The lifting arm's mast stands on a turning flange and needs a foot that can be unbolted. The datum is the slew axis, with X toward the load.

- Below: a flat flange with four M16 bolts on a 144 mm square. A 24.94 mm spindle nose rises 21 mm above the flange and carries an air fitting on top.
- Above: two 80 × 40 × 6 steel channels, joined for good. Their webs stand at Y = ±30 mm and they open outward to ±70 mm.
- A steel bracket 60 mm wide stands between the channels, from X = 14 to 97 mm.
- At Y = 95 mm, a valve plate hangs from two M8 screws at X = 15 and 45 mm.
- A cylinder hinge begins at X = 136 mm.
- Tilting moment: 3.7 kN m from any side.
- Indoors, oil mist. 60 a year.

The foot spreads the channels' moment to four bolts, so it is a flat plate, laser-cut from S355, which welds well to the mast.

With the load along X, two bolts share 3.7 kN m over 144 mm, about 13 kN each. They stand 32 mm outside the channel edge, which bends the plate with some 410 N m a bolt. Over half the plate's width, 20 mm of thickness keeps that near 65 MPa.

A 190 mm square leaves 23 mm from bolt centre to edge and puts one edge at Y = 95 mm. That edge carries the valve plate directly, on two M8 threads 14 mm deep at mid-thickness, so no extra bracket is needed. The 25 mm centre hole fits the spindle nose and centres the mast. At 20 mm thick, the plate lets the nose stand 1 mm proud for its fitting.

The holes are drilled, reamed and tapped after the mast is welded, because welding pulls the plate.

The part in build123d (millimetres):

```python
"""Mast foot."""

from math import radians, tan
from build123d import *

PITCH = {4: 0.7, 5: 0.8, 6: 1, 8: 1.25, 10: 1.5, 12: 1.75, 14: 2, 16: 2, 20: 2.5}
CORE = {4: 3.3, 5: 4.2, 6: 5, 8: 6.8, 10: 8.5, 12: 10.2, 14: 12, 16: 14, 20: 17.5}
CLEAR = {4: 4.5, 5: 5.5, 6: 6.6, 8: 9, 10: 11, 12: 13.5, 14: 15.5, 16: 17.5}
G18, G14, G38, G12 = 9.73, 13.16, 16.66, 20.96  # ISO 228 pipe threads G1/8, G1/4, G3/8, G1/2
PITCH |= {G18: 0.907, G14: 1.337, G38: 1.337, G12: 1.814}
CORE |= {G14: 11.8, G38: 15.5, G12: 19}
NOSE_D = 25
TABLE, TABLE_T, TABLE_CORNER, TABLE_BOLT, TABLE_SQUARE = 190, 20, 25, 16, 144
TAB_SCREW = 8
TAB_TAP = 14
TAB_X = (15, 45)
FAR = (0, 1, 0)
UNDER = (Align.CENTER, Align.CENTER, Align.MAX)


def facing(origin, direction):
    return Plane(origin, z_dir=direction).location


def square(side):
    return [(x * side / 2, y * side / 2) for x, y in ((-1, -1), (1, -1), (1, 1), (-1, 1))]


def bored(d, depth):
    Cylinder(d / 2, depth, align=UNDER, mode=Mode.SUBTRACT)


def drilled(d, depth):
    bored(d, depth)
    with Locations((0, 0, -depth)):
        Cone(0, d / 2, d / 2 / tan(radians(59)), align=UNDER, mode=Mode.SUBTRACT)


def tapped(d, depth):
    bored(d, depth)
    drilled(CORE[d], depth + 2 * PITCH[d])


def table_sketch():
    with BuildSketch() as sketch:
        RectangleRounded(TABLE, TABLE, TABLE_CORNER)
        Circle(NOSE_D / 2, mode=Mode.SUBTRACT)
        with Locations(*square(TABLE_SQUARE)):
            Circle(CLEAR[TABLE_BOLT] / 2, mode=Mode.SUBTRACT)
    return sketch.sketch


with BuildPart() as foot:
    extrude(table_sketch(), TABLE_T)
    with Locations(*[facing((x, TABLE / 2, TABLE_T / 2), FAR) for x in TAB_X]):
        tapped(TAB_SCREW, TAB_TAP)

result = foot.part
```
